- Front half of a robot's ball-shaped head; it frames a removable round window over a display. 50 a year, indoors.
- Datum: head centre; y forward, z up.
- Rear dome: ball of radius 197, joint at y 0. A band marked by an engraved line must run on from it round each ear.
- Fixing: four standoffs with M3 threads end at y 81.3, on radius 146 at 45°.
- Window: 155 radius, 3 thick, 0.3 kg. It must come off without tools and must not stand out. Four 10 × 1 magnets on its back, on radius 146, top, bottom and sides, pull on 10 × 2 magnets in this part.
- Display: visible area 211 × 158, centred, its glass at y 80.3.
- Ear lights: circles of radius 78 seen from the side, about y -40, z 0.
- Neck: open below z -180.

It has to match a formed dome at the joint, so I form it too: ABS in a hollow tool, which makes the outer face true. The wall is 3 mm.

The ball is cut off in front to a flat seat at y 84.3, one wall ahead of the standoffs. A 30° bevel rises round it to a rounded crest, so the window lies sunk and its edge is protected. The opening has a radius of 136; the visible area's corners reach 132. That leaves a ledge 19 mm wide for screws and magnets.

The M3 screws are countersunk, so the window lies flat over them. The magnet holes go right through at 10.2: the 2 mm magnet fills the back and the window's 1 mm magnet drops into the rest, which also centres the window. An engraved line carries the dome's band round the ears.

With an unbroken ledge and bevel, the window couldn't be taken off by hand. The gap round it is 0.3 mm at its foot and, with the bevel, 5.5 mm at its front edge: too narrow for a fingertip, and there is no way behind it. So a finger notch, 25 mm wide, is cut through ledge and bevel from radius 149 to 167, midway between the top magnet and a screw. That leaves 12 mm beside the window's edge and lets a finger hook 6 mm behind it; 13 mm of the ledge's width and the whole crest remain. Near the top the hand has more room than over the neck, and dust doesn't fall in.

The model, in build123d:

```python
"""Face rim."""

import math
from collections import namedtuple
from functools import cache
from build123d import *

SHEET = 2.28
WALL = 3  # thermoformed covers
SEAM_GAP = 0.3  # between two covers
PITCH = {2: 0.4, 3: 0.5, 4: 0.7, 5: 0.8, 6: 1, 8: 1.25}  # ISO coarse threads
CLEAR = {3: 3.4, 4: 4.5, 5: 5.5, 6: 6.6, 8: 9}
SUNK_HEAD, SUNK = 2.24, 0.15  # ISO 10642: head over thread, and how far it lies under the face
LEAD_IN = 0.5
RISER = 25  # length of a standoff outside the head
SCANNER_DROP = 20
STANDOFFS = {"Riser": (8, 13, RISER, 14, 16), "Scanner hanger": (4, 7, SCANNER_DROP, 6, 8), "Display standoff": (4, 7, 40, 6, 8), "Rim standoff": (3, 5.5, 60, 6, 9)}  # thread, flats, length, stud, tapped
POST = 38.1
HEAD_R = 197
HEAD_OPEN = -180
FACE_R, FACE_OPEN, FACE_BEVEL, FACE_CREST, FACE_SCREW_R = 155, 136, 30, 6, 146
FACE_STANDOFF = STANDOFFS["Rim standoff"][2]
HEAD_PLATE_Y = POST / 2
FACE_SEAT = HEAD_PLATE_Y + SHEET + FACE_STANDOFF + WALL
MAGNET_D = 10
FINGER_NOTCH, FINGER_NOTCH_AT = (149, 167, 25), 67.5  # inner and outer radius, width; its bearing, midway between the top magnet and a screw
BAND, BAND_LOBE, BAND_BLEND, LINE_D = 54, 95, 24, 1.587  # the line round the back and the ears
EAR_Y = -40
EAR_R = 78
EAR_TILT = math.degrees(math.asin(-EAR_Y / math.sqrt(HEAD_R ** 2 - EAR_R ** 2)))
X, Y, Z = Vector(1, 0, 0), Vector(0, 1, 0), Vector(0, 0, 1)
LOW = (Align.CENTER, Align.CENTER, Align.MIN)
SIDES = (1, -1)


def sin(angle):
    return math.sin(math.radians(angle))


def cos(angle):
    return math.cos(math.radians(angle))


def tan(angle):
    return math.tan(math.radians(angle))


EAR = Plane((0, 0, 0), Z, (cos(EAR_TILT), -sin(EAR_TILT), 0))
Bore = namedtuple("Bore", "at along d depth kind", defaults=["plain"])  # kind: plain, reamed, sunk, spot (flat-bottomed), tapped or fine (through), blind (tapped) or dowel (blind, reamed)


def ring(radius, count, start=0):
    return [(radius * cos(start + k * 360 / count), radius * sin(start + k * 360 / count)) for k in range(count)]


def facing(at, way):
    """A place whose z axis points that way."""
    return Location(Plane(at, z_dir=way))


def span(x0, x1, y0, y1, z0, z1, mode=Mode.ADD):
    """A box between these faces, in the part that is being built."""
    with Locations(((x0 + x1) / 2, (y0 + y1) / 2, (z0 + z1) / 2)):
        Box(abs(x1 - x0), abs(y1 - y0), abs(z1 - z0), mode=mode)


def rod(at, way, d, length, mode=Mode.ADD):
    """A cylinder from a point, in the part that is being built."""
    with Locations(facing(at, way)):
        Cylinder(d / 2, length, align=LOW, mode=mode)


def pilot(thread):
    return round(thread - PITCH[thread] + 0.01, 1)


def sunk_head(d):
    """The head of the countersunk screw that a clearance hole takes."""
    return math.floor(d) * SUNK_HEAD


def drill(bores):
    """Drilled holes, in the part that is being built. Threads stand at their major diameter."""
    for at, way, d, depth, kind in bores:
        at, way = Vector(at), Vector(way)
        rod(at - way * 0.5, way, d, depth + 0.5, Mode.SUBTRACT)
        if kind == "blind":
            rod(at, way, pilot(d), depth + 3 * PITCH[d], Mode.SUBTRACT)
        if kind == "reamed":
            with Locations(facing(at, way), facing(at + way * (depth - 1), -way)):
                Cone(d / 2 + LEAD_IN, d / 2, LEAD_IN, align=LOW, mode=Mode.SUBTRACT)
        if kind == "dowel":
            with Locations(facing(at, way)):
                add(turned([(0, 0), (d + 2 * LEAD_IN, 0), (d, LEAD_IN), (d, depth), (0, depth + 0.3 * d)]), mode=Mode.SUBTRACT)
        if kind == "sunk":
            head = sunk_head(d)
            with Locations(facing(at, way)):
                add(turned([(0, -1), (head, -1), (head, SUNK), (0, SUNK + head / 2)]), mode=Mode.SUBTRACT)


def outline(points, radius=0, plane=Plane.XY):
    """A polygon with rounded corners."""
    with BuildSketch(plane) as sketch:
        area = sum(a[0] * b[1] - a[1] * b[0] for a, b in zip(points, [*points[1:], points[0]]))
        Polygon(*(points if area > 0 else points[::-1]), align=None)
        if radius:
            fillet(sketch.vertices(), radius)
    return sketch.sketch


def discs(points, d, plane=Plane.XY):
    with BuildSketch(plane) as sketch:
        with Locations(*points):
            Circle(d / 2)
    return sketch.sketch


def pierce(sketch):
    """Cuts that sketch right through the part that is being built."""
    extrude(sketch, 400, both=True, mode=Mode.SUBTRACT)


def turned(profile):
    """A solid of revolution about z, from corners (diameter, z)."""
    with BuildPart() as part:
        revolve(outline([(d / 2, z) for d, z in profile], plane=Plane.XZ), Axis.Z)
    return part.part


def ball(radius):
    """A sphere whose poles lie along y and whose seam runs under the head."""
    with BuildPart() as part:
        with Locations(Plane((0, 0, 0), -Z, Y)):
            Sphere(radius)
    return part.part


def face_form(wall):
    """What the head's front encloses: the ball, cut off to a crest, a bevel and the window's seat."""
    seat, edge = FACE_SEAT - wall, FACE_R + SEAM_GAP + wall * tan(FACE_BEVEL / 2)
    with BuildPart() as form:
        with BuildSketch(Plane((0, 0, 0), -Z, X)) as profile:
            Circle(HEAD_R - wall)
            Polygon((0, -20), (250, -20), (250, seat + (250 - edge) * tan(FACE_BEVEL)), (edge, seat), (0, seat), align=None, mode=Mode.INTERSECT)
            fillet(profile.vertices().sort_by(Axis.Y)[-1], FACE_CREST - wall)
        revolve(axis=Axis.Y)
    return form.part


@cache
def head_blank(half):
    with BuildPart() as blank:
        add(face_form(0) if half > 0 else ball(HEAD_R))
        span(-250, 250, half * SEAM_GAP / 2, half * 250, HEAD_OPEN, 250, Mode.INTERSECT)
        add(face_form(WALL) if half > 0 else ball(HEAD_R - WALL), mode=Mode.SUBTRACT)
    return blank.part


def line_paths():
    """The line of the band, as arcs on the head: across the back, above and below its middle, round each ear, and the blends between them."""
    band, lobe, blend = (math.degrees(math.asin(size / HEAD_R)) for size in (BAND, BAND_LOBE, BAND_BLEND))
    on_head = lambda up, round_z: (Vector(cos(up), 0, sin(up)) * HEAD_R).rotate(Axis.Z, round_z)
    toward = lambda start, aim: start.rotate(Axis((0, 0, 0), start.cross(aim)), blend)
    bearing = -EAR_TILT - math.degrees(math.acos(cos(lobe + blend) / cos(band + blend)))
    centre, start = on_head(band + blend, bearing), on_head(band, bearing)
    end = toward(centre, EAR.z_dir)
    flipped = lambda at, side, up: Vector(side * at.X, at.Y, up * at.Z)
    arcs = [[flipped(start, 1, up), on_head(up * band, -90), flipped(start, -1, up)] for up in SIDES]
    arcs += [[flipped(at, side, up) for at in (start, toward(centre, start + end), end)] for side in SIDES for up in SIDES]
    arcs += [[flipped(end, side, 1), flipped(on_head(0, lobe - EAR_TILT), side, 1), flipped(end, side, -1)] for side in SIDES]
    return [Edge.make_three_point_arc(*points) for points in arcs]


def engrave_lines():
    path = Wire(line_paths())
    with BuildPart(mode=Mode.PRIVATE) as groove:
        with BuildSketch(Plane(path @ 0, path @ 0, path % 0)):
            Circle(LINE_D / 2)
        sweep(path=path)
    add(groove.part, mode=Mode.SUBTRACT)


def ear_opening(play=0):
    return discs([(EAR_Y, 0)], 2 * (EAR_R - play), Plane.YZ)


def face_opening():
    return discs([(0, 0)], 2 * FACE_OPEN, Plane.XZ)


def finger_notch():
    """Lets a finger hook behind the window's edge."""
    inner, outer, wide = FINGER_NOTCH
    with BuildSketch(Plane.XZ) as notch:
        with PolarLocations((inner + outer) / 2, 1, FINGER_NOTCH_AT):
            RectangleRounded(outer - inner, wide, 4)
    return notch.sketch


def face_rim_bores():
    holes = [(45, CLEAR[3], "sunk"), (0, MAGNET_D + 0.2, "plain")]  # screws and magnets
    return [Bore((x, FACE_SEAT, z), -Y, d, WALL + 1, kind) for start, d, kind in holes for x, z in ring(FACE_SCREW_R, 4, start)]


with BuildPart() as rim:
    add(head_blank(1))
    pierce(ear_opening())
    pierce(face_opening())
    pierce(finger_notch())
    engrave_lines()
    drill(face_rim_bores())

result = rim.part
```
